The tip of a steel crank pin turns a hardened valve rotor through a slot. Something must part the two metals, as no oil is allowed in this helium refrigerator: it would freeze in the cold end.

- Pin tip: 7 mm across and 7.5 mm long, in front of a 7.9 mm shoulder, which is the datum.
- Rotor: its back face lies 2 mm from the shoulder. The slot is 9.3 mm wide, with its floor at 8.5 mm.
- Pin and rotor turn together at 120 rpm, 12.5 mm off the axis. They move against each other only by small errors of alignment.
- Turning the valve takes 1.5 N m.
- Play in the slot shifts the valve's timing: 2° at most.
- The rotor is slipped over the tip blind.
- One a machine, 300 a year.

Dry steel on hardened steel would fret here, so I put a turned sleeve of bearing PEEK between them. Its filling of carbon and PTFE lets it run without oil.

The force at the pin is 1,500 / 12.5 = 120 N. The round sleeve meets the slot's flat side along a line. Of the 5.5 mm that lie in the slot, 5.2 mm bear, as the chamfer takes 0.3 mm. With 12,000 MPa for the stiffness of the contact (a modulus of 10,000 MPa, the stiff end for this plastic, over 1 − 0.4²), Hertz gives a peak of √(120 × 12,000 / (π × 5.2 × 4.5)) = 140 MPa. A line contact begins to yield at about 1.7 times the compressive yield stress, here some 1.7 × 120 = 200 MPa, so the plastic bears it, but not by a wide margin. The line will creep and wear to a narrow flat: one 1 mm wide is 0.03 mm deep, and adds only 0.1° to the shift of timing below.

The bore is 6.94 mm, so the sleeve is pressed on with 0.06 mm and stays with the pin. The outside is 9 mm and leaves up to 0.3 mm in the slot. That takes up errors of alignment and shifts the timing by at most 0.3 / 12.5 = 0.024 rad, or 1.4°.

It is as long as the tip, 7.5 mm. The shoulder behind and the slot's floor 1 mm in front shut it in, so it needs no clip. A 0.3 mm chamfer at the free end finds the slot.

CAD program (build123d, mm):

```python
"""Drive sleeve."""

from build123d import *

TIP_D = 7
DRIVE_D = 9
DRIVE_L = 7.5
DRIVE_SLEEVE = [(TIP_D - 0.06, 0), (DRIVE_D, 0), (DRIVE_D, DRIVE_L, 0.3), (TIP_D - 0.06, DRIVE_L)]  # shut in between the pin's shoulder and the slot's floor


def chamfered(outline):
    """The corners of a half section as (radius, z), with its chamfers cut."""
    points, corners = [Vector(p[0] / 2, p[1]) for p in outline], []
    for k, p in enumerate(points):
        sides = (points[k - 1], points[(k + 1) % len(points)])
        corners += [p + (q - p).normalized() * outline[k][2] for q in sides] if len(outline[k]) > 2 else [p]
    return [(p.X, p.Y) for p in corners]


def turned(outline, mode=Mode.ADD):
    revolve(Face(Wire.make_polygon([(r, 0, z) for r, z in chamfered(outline)])), Axis.Z, mode=mode)


outline = DRIVE_SLEEVE

with BuildPart() as piece:
    turned(outline)

result = piece.part
```
